Two of these carry the drive wheels of a warehouse robot, 400 a year in all. The tyre is a bought polyurethane ring, 150 mm outside, 126 mm bore and 50 mm wide, to be bonded on; the gearbox ends in an 80 mm output flange with a 40 mm pilot 7 mm long and six M8 threads on a 63 mm circle, and its face lies 10 mm outward of the tyre's inner edge. A wheel carries 1.3 kN, about three times that over floor joints, and up to 54 N m; nothing may stand out beyond the tyre's outer face.

A round part with one fit for the tyre and one for the pilot is turned from bar, here C45, and then blackened.

The section is a rim and a web. The 10 mm web starts at the flange's face, so its middle is 10 mm from the tyre's centre plane and the wheel load bends it little. The rim is about 10 mm thick and supports the tyre over all 50 mm. Its outside is 125.9 mm, which leaves room for the adhesive in the 126 mm bore.

The inner cup is 106 mm across and takes in the 80 mm flange. The outer cup is 30 mm deep, so the M8 heads sit 22 mm below the face. The 40 mm bore centres the wheel. At 54 N m each screw's share is 54 / 0.0315 / 6 = 286 N, which clamping friction carries easily.

The model, in build123d:

```python
"""Wheel hub."""

import math
from build123d import *

WHEEL_W = 50
HUB_D, HUB_PILOT, HUB_CIRCLE, HUB_WEB = 126, 40, 63, (10, 20)
CLEAR = {3: 3.4, 4: 4.5, 5: 5.5, 6: 6.6, 8: 9, 10: 11}


def sin(a): return math.sin(math.radians(a))


def cos(a): return math.cos(math.radians(a))


def circle_of(d, count, start=0, at=(0, 0)):
    return [(at[0] + d / 2 * cos(start + 360 * k / count), at[1] + d / 2 * sin(start + 360 * k / count)) for k in range(count)]


def facing_up(face):
    return face if face.normal_at().Z > 0 else -face


def outline(points):
    """A polygon; a third number rounds that corner."""
    face = facing_up(Face(Wire.make_polygon([p[:2] for p in points])))
    for p in points:
        if len(p) > 2:
            face = face.fillet_2d(p[2], [face.vertices().sort_by_distance((p[0], p[1], 0))[0]])
    return facing_up(face)


def turned(profile):
    """Half section (r, z) for a revolve about z."""
    return Plane.XZ * outline(profile)


def bore(d, spots, plane=Plane.XY, depth=None):
    """Plain holes at spots on a plane: through all, or so deep behind it."""
    tools = [Solid.make_cylinder(d / 2, depth + 1 if depth else 2000, Plane(plane.from_local_coords((x, y, -(depth or 1000))), z_dir=plane.z_dir)) for x, y in spots]
    add(tools, mode=Mode.SUBTRACT)


LEAD_IN = 0.5
HUB_OUTSIDE = [(HUB_D / 2 - 1, 0), (HUB_D / 2 - 0.05, 1), (HUB_D / 2 - 0.05, WHEEL_W - 1), (HUB_D / 2 - 1, WHEEL_W)]  # room for the tyre's adhesive
HUB_OUTER_CUP = [(54, WHEEL_W), (53, WHEEL_W - 1), (53, HUB_WEB[1] + 2), (51, HUB_WEB[1]), (HUB_PILOT / 2, HUB_WEB[1])]
HUB_INNER_CUP = [(HUB_PILOT / 2, HUB_WEB[0] + LEAD_IN), (HUB_PILOT / 2 + LEAD_IN, HUB_WEB[0]), (51, HUB_WEB[0]), (53, HUB_WEB[0] - 2), (53, 1), (54, 0)]

with BuildPart() as hub:
    revolve(turned(HUB_OUTSIDE + HUB_OUTER_CUP + HUB_INNER_CUP), Axis.Z)
    bore(CLEAR[8], circle_of(HUB_CIRCLE, 6))  # the gearmotor's output flange

result = hub.part
```
